- Ties the two upper-arm plates together at the elbow of a small plywood arm, and carries the elbow's pivot screws. Distances are from the arm's middle plane, along the pivot axis.
- Plates: inner faces at ±21.2 mm, 3 mm thick, each with a square opening of 10.6 mm centred on the axis. The joint is permanent.
- On each side a sleeve, 7.9 mm across, runs from 22.4 to 28.4 mm and is glued in. It needs 0.7 mm of free room below it.
- Through each sleeve comes an M6 screw with a nylon locking patch, whose tip is at 8.8 mm. It is turned to set a spring of about 25 N, and must hold its setting.
- Load: a 5 N knock sideways, 216 mm ahead of the axis, so 1.1 N m that tries to fold the plate pair.
- Stay within 12 mm of the axis, inside the plates' edges.
- 150 needed yearly.

Screws alone would let the plates fold sideways, so the bar itself enters them. It is 10.4 mm square and 47.8 mm long, and its ends are tenons that stand 2.7 mm into the plates, with 0.1 mm for glue all round. Behind each tenon a flange 17 mm wide and 3 mm thick gives the plate a shoulder and sets the 42.4 mm between them.

Each end has a seat for the sleeve, 8.1 mm across and 2.2 mm deep. That glues 1.5 mm of sleeve and leaves the 0.7 mm below it. The wall round the seat is 1.15 mm at its thinnest. Even if one tenon took all of the 1.1 N m, bent across its corners, 1100 / 104 mm³ is about 11 MPa.

PETG carries that if the layers run along the bar, so it is printed solid and lying down. The M6 threads are tapped from both ends, deep enough for the screws to be turned further in. The screws' nylon patches grip these threads and hold the setting.

CAD program (build123d, mm):

```python
"""Spacer."""

from build123d import *

SCREW_LONG = 20
TAP_DRILL, TAP_EXTRA = 5, 1.5   # the tap goes that far past the screw's tip, and the drill past the tap
LEAD = 0.5                      # lead-in of bores and sockets
PLATE_T = 3
OUTER_Y = 25.2                  # inner faces of column and forearm plates
SLEEVE_L = 6
SEAT_D, SLEEVE_EDGE = 8.1, 0.2  # the sleeve's seat in a block's end, and its lead-in
PIVOT_SPRING = (14, 8.2, 0.15, 0.6)     # outside, bore, sheet and working height: 25 N, free height 1.08
SLEEVE_PROUD = 0.2              # centres the spring, and keeps it from being pressed flat
SLEEVE_ROOM = 0.7               # under these sleeves, which are glued in to a gauge and so stand equally proud on any sheet
DRAG_T = 1
FACE_Y = OUTER_Y + PLATE_T                  # outer faces of column and forearm plates
UPPER_Y = OUTER_Y - DRAG_T - PLATE_T        # inner faces of the upper-arm plates
LINK_HEAD_Y = FACE_Y + PIVOT_SPRING[3]      # heads of the shoulder's and the elbow's screws
LINK_SLEEVE_Y = FACE_Y + SLEEVE_PROUD
SPACER_W = 10.4
SPACER_FLANGE_W, SPACER_FLANGE_T = 17, 3    # shoulders behind its tenons
TENON_L = 2.7
TENON_Y = UPPER_Y + TENON_L
TOP_DOWN = (Align.CENTER, Align.CENTER, Align.MAX)
LINK_SEAT = TENON_Y - LINK_SLEEVE_Y + SLEEVE_L + SLEEVE_ROOM
LINK_TAP = TENON_Y - LINK_HEAD_Y + SCREW_LONG + TAP_EXTRA


def hole_tool(plane, d, depth, lead=LEAD):
    """A flat-bottomed hole with a lead-in, down from the plane's origin."""
    with BuildPart() as tool:
        with Locations(plane):
            Cylinder(d / 2, depth, align=TOP_DOWN)
            Cone(d / 2, d / 2 + lead, lead, align=TOP_DOWN)
    return tool.part


def side_mouths(half, places=((0, 0),)):
    """The mouths of holes that come from both sides, at (x, z)."""
    return [Plane((x, s * half, z), z_dir=(0, s, 0)) for x, z in places for s in (1, -1)]


def tapped(plane, depth, seat=0):
    """The core hole of an M6 thread, as it is printed for the tap, behind a sleeve's seat or a lead-in."""
    with BuildPart() as tool:
        add(hole_tool(plane, TAP_DRILL, depth + TAP_EXTRA))
        if seat:
            with Locations(plane):
                Cylinder(SEAT_D / 2, seat, align=TOP_DOWN)
    return tool.part


def tenons(width, height):
    """A bar across the arm whose ends, with their lead-ins, enter the upper-arm plates."""
    with BuildPart() as bar:
        Box(width, 2 * TENON_Y, height)
        ends = bar.faces().filter_by(Axis.Y)
        chamfer(ends.edges(), SLEEVE_EDGE)
    return bar.part


with BuildPart() as spacer:
    add(tenons(SPACER_W, SPACER_W))
    with Locations(*[(0, s * (UPPER_Y - SPACER_FLANGE_T / 2), 0) for s in (1, -1)]):
        Box(SPACER_FLANGE_W, SPACER_FLANGE_T, SPACER_W)
    add([tapped(mouth, LINK_TAP, LINK_SEAT) for mouth in side_mouths(TENON_Y)], mode=Mode.SUBTRACT)

result = spacer.part
```
